- Limits a pump's pressure to a value set by hand: when delivery pressure beats a spring, this part sends oil to the piston that reduces stroke.
- Datum: centre of the control passage, 4 mm wide, that crosses its bore. Heights upward.
- Bore: 4.5 mm, from -24 to 9 mm. Delivery oil enters only at -21 mm. Above 9 mm lies a drained spring room. Its drain, a 4 mm drilling centred at 9 mm, comes in from the side as far as the bore's axis, so it cuts a channel 2 mm deep in the room's floor.
- At rest, on the floor of that room, the control passage must drain upward. After 1.6 mm of lift it must be open to delivery. Further lift, to 2.8 mm, has to be possible.
- Spring plate: a 5 mm cup with a 118° cone, its tip at 16 mm, pushes down and may lean a little.
- Spring force: 445 N at 280 bar, 640 N at most.
- Clean oil, no soft seals.
- Yearly number: 400.

Pressure on the lower end of a 4.5 mm spool lifts it against the spring: 15.9 mm² x 28 MPa = 445 N.

Delivery oil enters the bore only at the bottom, so the spool carries it up itself. A 1.5 mm drilling leads from the lower end to a cross hole in the waist under the control land. The land is 4 mm long, the same as the passage. It leaves 0.8 mm open to the drain at rest and 0.8 mm to delivery after 1.6 mm of lift.

The top is a ball of 1.75 mm radius. A spring never pushes quite straight, and on a ball the plate can lean without bending the spool. The 3.5 mm stem below it carries 640 N / 9.6 mm² = 67 MPa at most. A 7.5 mm collar rests on the room's floor. It covers the bore's mouth, but the oil still leaves beneath it, through the drain's channel.

The spool is turned, case-hardened for the ball and the lands, and ground to 0.012 mm play. Two shallow grooves even out the pressure round the lands.

The model, in FreeCAD:

```python
"""Cut-off spool. z runs up its axis; the origin lies 9 mm below the centre of the control passage."""

import math

import FreeCAD as App
import Part
from FreeCAD import Vector

FORE = Vector(1, 0, 0)
BELOW = Vector(0, 0, -1)
SPOOL_FIT = 0.012
P_Z = -12
A_Z = 0
LINK_Z = 9
T_Z = 18
WAY_D = 4
SPOOL_STROKE = 1.6
CUT_OFF_D, CUT_OFF_STEM, CUT_OFF_COLLAR, CUT_OFF_BALL_Z, CUT_OFF_FEED, CUT_OFF_FEED_Z = 4.5, 3.5, (7.5, 1.5), 23, 1.5, 3
BALANCE_W = 0.8
BALANCE_DEPTH = 0.3


def turned(points, ball_d, ball_z):
    """A round piece from the (diameter, z) corners of its outside, under a ball end."""
    r = ball_d / 2
    top = Vector(0, 0, ball_z + r)
    middle = Vector(r * math.cos(math.pi / 4), 0, ball_z + r * math.sin(math.pi / 4))
    ball = Part.Arc(top, middle, Vector(r, 0, ball_z)).toShape()
    corners = [Vector(d / 2, 0, z) for d, z in points]
    sides = Part.makePolygon(corners + [Vector(0, 0, points[-1][1]), top])
    section = Part.Face(Part.Wire([ball] + sides.Edges))
    return section.revolve(Vector(0, 0, 0), Vector(0, 0, 1), 360)


def metering(way):
    """Top and bottom of a land as wide as its drilling: at rest it opens it upward, at full stroke to delivery."""
    return way + (WAY_D - SPOOL_STROKE) / 2, way - (WAY_D + SPOOL_STROKE) / 2


def balancing(d, *middles):
    return [(d - 2 * BALANCE_DEPTH, z + BALANCE_W / 2, z - BALANCE_W / 2) for z in middles]


CUT_OFF_LAND = CUT_OFF_D - SPOOL_FIT
CUT_OFF_SPOOL = [  # the spring plate rocks on its ball end
    (CUT_OFF_STEM, CUT_OFF_BALL_Z), (CUT_OFF_STEM, T_Z + CUT_OFF_COLLAR[1]),
    (CUT_OFF_COLLAR[0], T_Z + CUT_OFF_COLLAR[1]), (CUT_OFF_COLLAR[0], T_Z), (CUT_OFF_LAND, T_Z), (CUT_OFF_LAND, P_Z / 2 + 0.8), (CUT_OFF_D - 0.8, P_Z / 2),
]
CUT_OFF_GROOVES = [(CUT_OFF_STEM, T_Z, metering(LINK_Z)[0]), (CUT_OFF_STEM, metering(LINK_Z)[1], A_Z), *balancing(CUT_OFF_D, LINK_Z - SPOOL_STROKE / 2, A_Z - 2.6)]


def grooved(blank, grooves):
    for d, top, bottom in grooves:
        base = Vector(0, 0, bottom)
        ring = Part.makeCylinder(d, top - bottom, base).cut(Part.makeCylinder(d / 2, top - bottom, base))
        blank = blank.cut(ring)
    return blank.removeSplitter()


cut_off = grooved(turned(CUT_OFF_SPOOL, CUT_OFF_STEM, CUT_OFF_BALL_Z), CUT_OFF_GROOVES)
cut_off = cut_off.cut(Part.makeCylinder(CUT_OFF_FEED / 2, T_Z, Vector(0, 0, CUT_OFF_FEED_Z + 1), BELOW))
cut_off = cut_off.cut(Part.makeCylinder(CUT_OFF_FEED / 2, 2 * CUT_OFF_D, Vector(-CUT_OFF_D, 0, CUT_OFF_FEED_Z), FORE))

result = cut_off
Part.show(result)
```
